Under the quadcopter's battery box we need a mounting face for cameras and cargo up to 10 kg. The operator drills it to suit. It also braces the landing struts.

From its centre, X along the skids: six posts above take M3 screws at X ±5, ±70 and ±80, Y ±108. Four strut brackets below take M3 screws at X ±79 and ±91, Y ±180.6, and each pushes outward with up to 250 N in a hard landing. The struts' inner surfaces pass at X ±85, Y ±205. Folded arms hang as 40 mm tubes at (±218, ±218).

A face of at least 250 × 180 mm must stay clear of screw heads. Payload weight is 100 N. Expect rain, mud and repeated drilling. 120 a year.

The posts stand 216 mm apart across the plate. If 100 N hangs along its middle, it bends with 100 × 216 / 4 = 5,400 N·mm. A 2 mm carbon-epoxy plate 294 mm wide has a modulus of 196 mm³, which gives 28 MPa. That leaves a reserve for the operator's own holes, so I route it from this plate.

The width of 386 mm comes from the struts: the plate reaches 12 mm past the bracket screws and still stays 12 mm clear of the tubes. It ties opposite struts together, so their outward pushes cancel in the plate's own plane.

The middle is left undrilled. Between the two rows of post screws it offers 294 × 210 mm without heads. Corners of 35 mm radius leave the folded arms about 67 mm of clearance.

CAD program (CadQuery, mm):

```python
"""Payload plate."""

from math import radians, tan
import cadquery as cq

PLATE_T = 2
M3_FREE = 3.2
SPLAY = 20
LEG_X, LEG_Y = 85, 134  # where a strut's axis meets the underside of the body
COLLAR_DROP = 1
BRACKET_PITCH, BRACKET_SCREW_IN = 12, 36
BOX_H = 166
POST_L = 56
POST_SCREWS = 10
POST_PITCH = 75
POST_Y = 108
PAYLOAD_X, PAYLOAD_Y, PAYLOAD_R = 147, 193, 35
COLLAR_DEPTH = BOX_H + PLATE_T + POST_L + PLATE_T + COLLAR_DROP  # below the underside of the body
BRACKET_Y = LEG_Y + COLLAR_DEPTH * tan(radians(SPLAY)) - BRACKET_SCREW_IN


def grid(xs, ys):
    return [(x, y) for x in xs for y in ys]


def pair(pitch, middle=0):
    return (middle - pitch / 2, middle + pitch / 2)


POST_HOLES = [
    point
    for middle in (-POST_PITCH, 0, POST_PITCH)
    for point in grid(pair(POST_SCREWS, middle), (-POST_Y, POST_Y))
]
BRACKET_HOLES = [
    point
    for middle in (-LEG_X, LEG_X)
    for point in grid(pair(BRACKET_PITCH, middle), (-BRACKET_Y, BRACKET_Y))
]

result = (
    cq.Workplane("XY")
    .box(2 * PAYLOAD_X, 2 * PAYLOAD_Y, PLATE_T, centered=(True, True, False))
    .edges("|Z")
    .fillet(PAYLOAD_R)
    .faces(">Z")
    .workplane(origin=(0, 0, PLATE_T))
    .pushPoints(POST_HOLES + BRACKET_HOLES)
    .hole(M3_FREE)
)
```
